Two of these carry the driving tyres of a household cleaning robot, 200,000 a year, each under 15 N of weight and up to 0.6 N m of drive torque, among dust and hair. From the gearbox's flat face, the TPU tyre, 65 mm across and moulded straight onto this part, spans 1 to 17 mm; a round bearing boss, 20 mm across, stands out 10 mm; and beyond it the axle ends in a 5.6 mm square from 10 to 13.5 mm, with a hole in its end for a 2.9 mm screw. The wheel well's wall is 19 mm from the face, and the wheel must come off by that one screw.

TPU doesn't bond to acetal, but acetal suits the small square drive, so the rim grips the tyre by shape. It is 56 mm across, with a bead 1 mm high round its middle against sliding off and ten cross ribs against turning.

The square socket is 5.7 mm wide and 3.3 deep. At 0.6 N m its flats see about 35 MPa at their edges, roughly half of what acetal yields at. The screw clamps a 1.8 mm web on the axle's end. Its 2.4 mm head starts in a 1.7 mm recess, so it stays 1.3 mm clear of the well's wall. The central boss stops 0.2 mm short of the bearing.

A collar reaches 5 mm over the gearbox's boss with a gap of 0.7 mm all round, so that hair has a long narrow way to the bearing. Six ribs tie collar to rim. The part is injection moulded, with its deep side drafted, and parted at the bead.

CAD program (FreeCAD, mm):

```python
"""Hub. The gearbox's flat face is z = 0, and the wheel lies on its -z side, along the axle."""

from math import radians, tan

import FreeCAD as App
import Part
from FreeCAD import Vector

DRAFT, RIB_DRAFT = 1, 0.6
SQUARE = 5.6
WHEEL_WIDTH = 16
HUB_R, TYRE_KEYS = 28, 10
WHEEL_BEARINGS_W = (-10, -3)
LARGE = (2.4, 3.2, 6.4)

ORIGIN, UP = Vector(0, 0, 0), Vector(0, 0, 1)


def rect(x0, x1, y0, y1, z, r=0):
    """A rectangular wire at height z, with its corners rounded by r."""
    if not r:
        return Part.makePolygon([Vector(x0, y0, z), Vector(x1, y0, z), Vector(x1, y1, z), Vector(x0, y1, z), Vector(x0, y0, z)])
    arcs = [
        Part.makeCircle(r, Vector(x1 - r, y1 - r, z), UP, 0, 90),
        Part.makeCircle(r, Vector(x0 + r, y1 - r, z), UP, 90, 180),
        Part.makeCircle(r, Vector(x0 + r, y0 + r, z), UP, 180, 270),
        Part.makeCircle(r, Vector(x1 - r, y0 + r, z), UP, 270, 360),
    ]
    lines = [
        Part.makeLine(Vector(x1 - r, y1, z), Vector(x0 + r, y1, z)),
        Part.makeLine(Vector(x0, y1 - r, z), Vector(x0, y0 + r, z)),
        Part.makeLine(Vector(x0 + r, y0, z), Vector(x1 - r, y0, z)),
        Part.makeLine(Vector(x1, y0 + r, z), Vector(x1, y1 - r, z)),
    ]
    return Part.Wire([edge for pair in zip(arcs, lines) for edge in pair])


def drafted(x0, x1, y0, y1, wide, narrow, draft=DRAFT, r=0):
    """The rectangle at the height wide, leaning in toward the height narrow."""
    d = abs(narrow - wide) * tan(radians(draft))
    base = rect(x0, x1, y0, y1, wide, r)
    end = rect(x0 + d, x1 - d, y0 + d, y1 - d, narrow, r - d if r else 0)
    return Part.makeLoft([base, end], True, True)


def parted(x0, x1, y0, y1, z0, level, z1):
    """Widest at the parting level."""
    return [drafted(x0, x1, y0, y1, level, z0), drafted(x0, x1, y0, y1, level, z1)]


def turned(*profile):
    """A profile in (radius, z), revolved about z, with its seam at the back."""
    points = [Vector(0, r, z) for r, z in profile]
    return Part.Face(Part.makePolygon(points + points[:1])).revolve(ORIGIN, UP, 360)


def rod(d, z0, z1):
    return Part.makeCylinder(d / 2, abs(z1 - z0), Vector(0, 0, min(z0, z1)))


def post(d, root, tip, draft=RIB_DRAFT):
    """A drafted boss or cored hole, d across at its tip."""
    height = abs(tip - root)
    return Part.makeCone(d / 2 + height * tan(radians(draft)), d / 2, height, Vector(0, 0, root), Vector(0, 0, tip - root))


def square_drive(size, wide, narrow):
    return drafted(-size / 2, size / 2, -size / 2, size / 2, wide, narrow, RIB_DRAFT, size / 7)


AXLE_END = WHEEL_BEARINGS_W[0] - 3.5
WHEEL_W = (-1 - WHEEL_WIDTH, -1)
WEB_W = AXLE_END - 1.8


def hub_rim():
    """The rim's outside: a bead keeps the tyre from sliding off, and ribs across it from turning."""
    (w0, w1), mid = WHEEL_W, sum(WHEEL_W) / 2
    rim = turned((0, w0), (HUB_R - 0.15, w0), (HUB_R, mid - 1.5), (HUB_R + 1, mid - 1.2), (HUB_R + 1, mid + 1.2), (HUB_R, mid + 1.5), (HUB_R - 0.15, w1), (0, w1))
    rib = parted(HUB_R - 1, HUB_R + 0.9, -1.2, 1.2, w0 + 2, mid, w1 - 2)
    ribs = [half.rotated(ORIGIN, UP, 360 * k / TYRE_KEYS) for k in range(TYRE_KEYS) for half in rib]
    return rim.multiFuse(ribs).removeSplitter()


w0, w1 = WHEEL_W
hub = hub_rim()
hub = hub.cut(post(2 * HUB_R - 4.4, w1, AXLE_END)).cut(rod(2 * HUB_R - 4.4, w0, WEB_W))

# boss, clear of the bearing, and dust collar
boss = rod(10, WEB_W, WHEEL_BEARINGS_W[0] - 0.2)
collar = post(24.4, AXLE_END, -5).cut(post(21.4, -5, AXLE_END))
rib = drafted(11.5, HUB_R - 1.5, -0.8, 0.8, AXLE_END - 0.5, -5.5)
ribs = [rib.rotated(ORIGIN, UP, 60 * k) for k in range(6)]
hub = hub.multiFuse([boss, collar] + ribs).removeSplitter()

hub = hub.cut(square_drive(SQUARE + 0.1, WHEEL_BEARINGS_W[0], AXLE_END)).cut(rod(LARGE[1], w0, w1))

result = hub.removeSplitter()
Part.show(result)
```
